- Carries the two liquid separators of a bench vacuum pump in front of its stand.
- Datum: midway between two M4 screws, 66 mm apart on a level line, in the stand's vertical front face. That face is 84 mm wide and flat from 60 mm below the screws to 15 above.
- Separator axes: vertical, 62.5 mm either side of the datum, 81 mm in front of the face.
- Each separator has a 59 mm drum whose flat top lies 54 mm above the screws. An M30 spigot rises 11 mm from it and takes a ring nut 37 mm across and 8 mm high.
- Load: 100 N down on one separator as a hose is pushed on, plus 10 N for hose and full flask.
- Solvent and acid vapour around it.
- 1,500 a year.

The spigot leaves 11 − 8 = 3 mm under the ring nut, so the sheet can be up to 3 mm thick. I use all of it.

The load is 110 N at 79.5 mm from the sheet's middle, or 8.7 N·m. Across the screw holes 75 mm of width is left, which gives 78 MPa. If the loaded side carried everything it would be 155 MPa, still below the roughly 210 MPa at which 304 yields. In 2 mm sheet that case would reach 350 MPa.

Stainless 304 needs no paint to chip near acid vapour. The blank is laser-cut and bent twice, both bends the same way: up the face, out on a slope, then level. Each separator gets a tab with a 30.5 mm hole and a round end of 31.5 mm radius, so the drum top is covered. Tumbling takes off the burrs.

CAD program (OpenSCAD, mm):

```openscad
// Holder. z counts up from the bench, and -y points to the front.
// The datum midway between the screws, on the stand's face, lies at (0, -80, 139).

$fn = 96;

HOLDER_T = 3;
HOLDER_Z = 196;
HOLDER_FOLD = -126;
HOLDER_KNEE = 152;
TAB_R = 31.5;
SEPARATOR_X = 62.5;  // room for two 500 ml flasks, 105 across
SEPARATOR_Y = -161;
RING_THREAD = 30;
WAIST_W = 84;
FRONT_Y = -80;
HOLDER_SCREW_X = 33;
HOLDER_SCREW_Z = 139;
eps = 0.01;

WEB_FOOT = HOLDER_SCREW_Z - 13;
WEB_MID = FRONT_Y - HOLDER_T / 2;
TAB_MID = HOLDER_Z - HOLDER_T / 2;

// Bends: inside radius, neutral line, and start and end along the flat's y
radius = HOLDER_T;
k = 0.38;
bend_mid = radius + HOLDER_T / 2;
bend_neutral = radius + k * HOLDER_T;
slope = [WEB_MID - HOLDER_FOLD, TAB_MID - HOLDER_KNEE];

knee_angle = atan2(slope[0], slope[1]);
knee_setback = bend_mid * tan(knee_angle / 2);
knee_start = HOLDER_KNEE - WEB_FOOT - knee_setback;
knee_end = knee_start + knee_angle * PI / 180 * bend_neutral;

fold_angle = 90 - knee_angle;
fold_setback = bend_mid * tan(fold_angle / 2);
fold_start = knee_end - knee_setback + norm(slope) - fold_setback;
fold_end = fold_start + fold_angle * PI / 180 * bend_neutral;

flat_length = fold_end - fold_setback + HOLDER_FOLD - (SEPARATOR_Y - TAB_R);

// Half of the flat
inner = 14;
outer = 79;
leg = WAIST_W / 2;
centre = [SEPARATOR_X, flat_length - TAB_R];

// Arc of radius r that rounds corner p between its neighbours a and b
function rounded(a, p, b, r) =
    let (u = (a - p) / norm(a - p),
         v = (b - p) / norm(b - p),
         half = acos(u * v) / 2,
         c = p + (u + v) / norm(u + v) * r / sin(half),
         first = p + u * r / tan(half) - c,
         from = atan2(first[1], first[0]),
         sweep = sign(cross(p - a, b - p)) * (180 - 2 * half),
         n = ceil($fn * abs(sweep) / 360))
    [for (i = [0 : n]) c + r * [cos(from + sweep * i / n), sin(from + sweep * i / n)]];

module half_flat() {
    rim = [for (a = [-28 : 155]) centre + TAB_R * [cos(a), sin(a)]];
    slot_top = [inner, fold_end + 1];
    slot = [inner, fold_start - 4];
    slot_mid = [0, fold_start - 4];
    foot = [leg, 0];
    waist = [leg, knee_end + 22];
    shoulder = [outer, fold_start - 9];
    shoulder_top = [outer, fold_end + 1];
    difference() {
        polygon(concat(
            rim,
            [slot_top],
            rounded(slot_top, slot, slot_mid, 3),
            [slot_mid, [0, 0]],
            rounded([0, 0], foot, waist, 6),
            rounded(foot, waist, shoulder, 20),
            rounded(waist, shoulder, shoulder_top, 6),
            [shoulder_top]
        ));
        translate(centre) circle(RING_THREAD / 2 + 0.25);
        translate([HOLDER_SCREW_X, HOLDER_SCREW_Z - WEB_FOOT]) circle(2.25);
    }
}

module holder_flat() {
    half_flat();
    mirror([1, 0]) half_flat();
}

// Straight part of the sheet, between two places along the flat's y
module run(start, end) {
    linear_extrude(HOLDER_T, center = true)
        intersection() {
            holder_flat();
            translate([-100, start - eps]) square([200, end - start + 2 * eps]);
        }
}

// Bent part of the sheet, from x0 to x1
module bend(start, angle, x0, x1) {
    translate([0, start, bend_mid])
        rotate([0, 90, 0])
            rotate_extrude(angle = angle)
                translate([radius, x0]) square([HOLDER_T, x1 - x0]);
}

// Carries what follows a bend to its folded place
module folded(start, end, angle) {
    translate([0, start, bend_mid])
        rotate([angle, 0, 0])
            translate([0, -end, -bend_mid])
                children();
}

module holder() {
    translate([0, WEB_MID, WEB_FOOT])
        rotate([90, 0, 0]) {
            run(0, knee_start);
            bend(knee_start, knee_angle, -leg, leg);
            folded(knee_start, knee_end, knee_angle) {
                run(knee_end, fold_start);
                bend(fold_start, fold_angle, inner, outer);
                bend(fold_start, fold_angle, -outer, -inner);
                folded(fold_start, fold_end, fold_angle)
                    run(fold_end, flat_length);
            }
        }
}

holder();
```
